Holds the lithium cell of a toy aircraft, so that a child can handle and swap it safely. Datum: on the bay's floor, under the rotors' middle, x forward, z up from that floor, mm.

- Bay: 28.4 wide and 12.5 high; its side walls start at x -11, and the case may stick out behind them to x -19.
- Contents: pouch cell 25 x 25 x 9, which needs 1 mm or more to swell; upright protection board 0.8 x 25 x 9.6 in front of it.
- Socket on that board: 6 wide, 3.6 high, centred at y 7.5, z 9.5, facing forward at x 15.
- A flat lid, 1 thick, closes the top for good.
- A sprung barb, 1.5 high and 8 wide, rises from the floor at x -18.25 to hold the case in.
- Fingers pull it out by its rear end.
- 100,000 a year.

The bay leaves 12.5 mm of height. With the lid on, the case takes 12.3 mm, and its 28 mm width leaves 0.2 mm a side. It is an ABS tray, injection moulded with 1.1 mm walls and a 1 mm floor. Inside it is 10.3 mm deep, so the 9 mm pouch has 1.3 mm to swell.

Two pairs of ribs hold the protection board upright in a 0.9 mm slot. The rear pair also keeps the board off the cell. A notch in the front wall, open at the rim, lets the socket drop in with its board.

The lower edges differ on purpose. The front one is bevelled by about 0.5 mm to ride over the barb; the rear one stays square, so that the barb has a face to hold.

Three small upright ridges on each side, behind the bay's walls, give fingers a grip.

The part in build123d (millimetres):

```python
"""Battery case. Here z counts from 4.5 mm below the bay's floor; x and y are the brief's."""

from build123d import *

ROTOR_X = 30
WALL = 1
DRAFT = 1
SEAT_DRAFT = 0.6
PLAY = 0.2
LEAD_IN = 0.3
DECK_Z = 17
ARM_W = 4.7
NOSE_X = ROTOR_X + ARM_W / 2
HULL_WALL = 1.2
HULL_Z = 11
NECK_X = 56
FORK_X = 46
TONGUE_END = 88.2
HULL = [(-11, 15.4, HULL_Z), (15.5, 15.4, HULL_Z), (NOSE_X, 11.8, HULL_Z), (FORK_X, 4.2, DECK_Z), (NECK_X, 3.4, 18.2), (64, 3, 19.2), (70, 2.5, 20.6), (TONGUE_END, 2, 20.8)]
HULL_W = 2 * HULL[0][1]
BAY_Z = 3.5
BAY_FLOOR = BAY_Z + WALL
CASE_X, CASE_WALL, CASE_R = (-18, 15), 1.1, 1.6
CASE_W, CASE_Z, CASE_TOP = HULL_W - 2 * HULL_WALL - 2 * PLAY, BAY_FLOOR, DECK_Z - PLAY
CASE_FLOOR = CASE_Z + WALL
LID_Z = CASE_TOP - WALL
GRIPS, GRIP_D = (-15.8, -14.4, -13), 1
CELL = (25, 25, 9)
PROTECTOR_X, PROTECTOR = 10, (0.8, 25, 9.6)
CASE_RIB, CASE_RIB_REACH = 1.2, 2.6
SOCKET_W = 6
SOCKET_H = 3.6
PLUG_Y = 7.5
BELOW = (Align.CENTER, Align.CENTER, Align.MAX)


def both_sides(points):
    return [(x, side * y) for x, y in points for side in (1, -1)]


def case_plan(inside=0.0):
    with BuildSketch() as plan:
        with Locations((sum(CASE_X) / 2, 0)):
            RectangleRounded(CASE_X[1] - CASE_X[0] - 2 * inside, CASE_W - 2 * inside, max(CASE_R - inside, 0.3))
    return plan.sketch


depth = LID_Z - CASE_Z
with BuildPart() as case:
    extrude(Plane.XY.offset(LID_Z) * case_plan(), amount=depth, dir=(0, 0, -1), taper=SEAT_DRAFT)
    # only the front lower edge is bevelled, to ride over the latch; the rear one is square, for its barb
    with BuildSketch(Plane.XZ):
        with Locations((CASE_X[1], CASE_Z)):
            RegularPolygon(2 * LEAD_IN, 4)
    extrude(amount=CASE_W, both=True, mode=Mode.SUBTRACT)
    with Locations(*[(x, y, LID_Z) for x, y in both_sides([(x, CASE_W / 2 - 0.1) for x in GRIPS])]):
        Cone(GRIP_D / 2 - 0.1, GRIP_D / 2, depth - WALL, align=BELOW)
    extrude(Plane.XY.offset(LID_Z) * case_plan(CASE_WALL), amount=depth - WALL, dir=(0, 0, -1), taper=SEAT_DRAFT, mode=Mode.SUBTRACT)
    with BuildSketch(Plane.YZ.offset(CASE_X[1])):
        with Locations((PLUG_Y, LID_Z)):
            Trapezoid(SOCKET_W + PLAY + 0.15, SOCKET_H, 90 - DRAFT, rotation=180, align=(Align.CENTER, Align.MIN))
    extrude(amount=-1.5 * WALL, mode=Mode.SUBTRACT)
    # ribs that slot the protection board in and keep it off the cell
    with BuildSketch(Plane.XY.offset(CASE_FLOOR)):
        with Locations((PROTECTOR_X + PROTECTOR[0] / 2, 0)):
            with GridLocations(PROTECTOR[0] + CASE_RIB + PLAY / 2, CASE_W - CASE_WALL - CASE_RIB_REACH, 2, 2):
                Rectangle(CASE_RIB, CASE_RIB_REACH)
    extrude(amount=CELL[2], taper=SEAT_DRAFT)

result = case.part
```
